This rear post of a barbell cage carries bar rests and safety beams on 28 mm pins, at fourteen heights from 481.5 to 1,781.5 mm above its lower end in 100 mm steps; the rests' U-shaped keepers leave 52 mm front to back and 51 mm from pin axis to side. Rails are welded to its front face, one 50 x 100 mm centred at 186.5 mm and one 45 x 75 mm at 2,200.5 mm, and a storage frame bolts to its rear face with M10 bolts at 106.5, 266.5, 1,927.5 and 2,057.5 mm, each clamping 20 kN through a 15 mm sleeve that enters from the front and seats inside the rear wall. A falling bar can put 12 kN on one pin; the post stands indoors on a welded foot plate, may be up to 2,500 mm tall, and 1,200 are needed a year.

The keepers leave room for a section just under 52 mm deep and 102 mm wide. I choose S355 flat-oval tube, 100 x 50 x 3 mm, with its flats to front and rear. The flat is 50 mm wide, so a 30 mm pin hole keeps 10 mm of flat on each side.

The holes give the 28 mm pins 2 mm of play, enough to hang gear by hand. If one wall takes the whole 12 kN, bearing is 12,000 / (28 x 3) = 143 MPa.

The tube is sawn to 2,252 mm, which leaves 14 mm above the upper rail for its weld. One jig guides the pin holes through both walls, so they line up. The bolt holes are 11 mm in the rear wall and 15.5 mm in the front one. The sleeves therefore slip through the front and carry the clamping force straight to the rear wall. Powder coat follows welding.

The part in CadQuery (millimetres):

```python
"""Rear upright."""

import cadquery as cq

WALL = 3
M10_HOLE = 11
SPACER_HOLE = 15.5
FOOT_T = 6
SOLE_T = 7.5
FOOT_Z = SOLE_T + FOOT_T
OVAL_W, OVAL_D, UPRIGHT_L = 100, 50, 2252
HOLE_D, HOLE_Z, HOLE_PITCH, HOLES = 30, 495, 100, 14
BOTTOM_Z = 200
LEG_TOP_Z = 2006
UPPER_PITCH = 130
LOWER_PITCH = 160
SIDES = (-1, 1)


def across(points, y=0):
    """Places for holes along y, from their x and z."""
    return cq.Workplane("XZ", origin=(0, y, 0)).pushPoints(points)


def bolt_holes(tube, points, width, side):
    """Holes along y through a tube; in the wall on that side they are opened for the spacers."""
    bolts = across(points).circle(M10_HOLE / 2).extrude(width, both=True)
    spacers = across(points, side * width / 2).circle(SPACER_HOLE / 2).extrude(side * 2 * WALL)
    return tube.cut(bolts).cut(spacers)


PIN_HOLES = [(0, HOLE_Z - FOOT_Z + i * HOLE_PITCH) for i in range(HOLES)]
STORAGE_BOLTS = [z + i * pitch / 2 for z, pitch in ((LEG_TOP_Z, UPPER_PITCH), (BOTTOM_Z, LOWER_PITCH)) for i in SIDES]
UPRIGHT_BOLTS = [(0, z - FOOT_Z) for z in STORAGE_BOLTS]


def make_front_upright():
    upright = (
        cq.Workplane("XY")
        .slot2D(OVAL_W, OVAL_D)
        .slot2D(OVAL_W - 2 * WALL, OVAL_D - 2 * WALL)
        .extrude(UPRIGHT_L)
    )
    return upright.cut(across(PIN_HOLES).circle(HOLE_D / 2).extrude(OVAL_D, both=True))


result = bolt_holes(make_front_upright(), UPRIGHT_BOLTS, OVAL_D, -1)
```
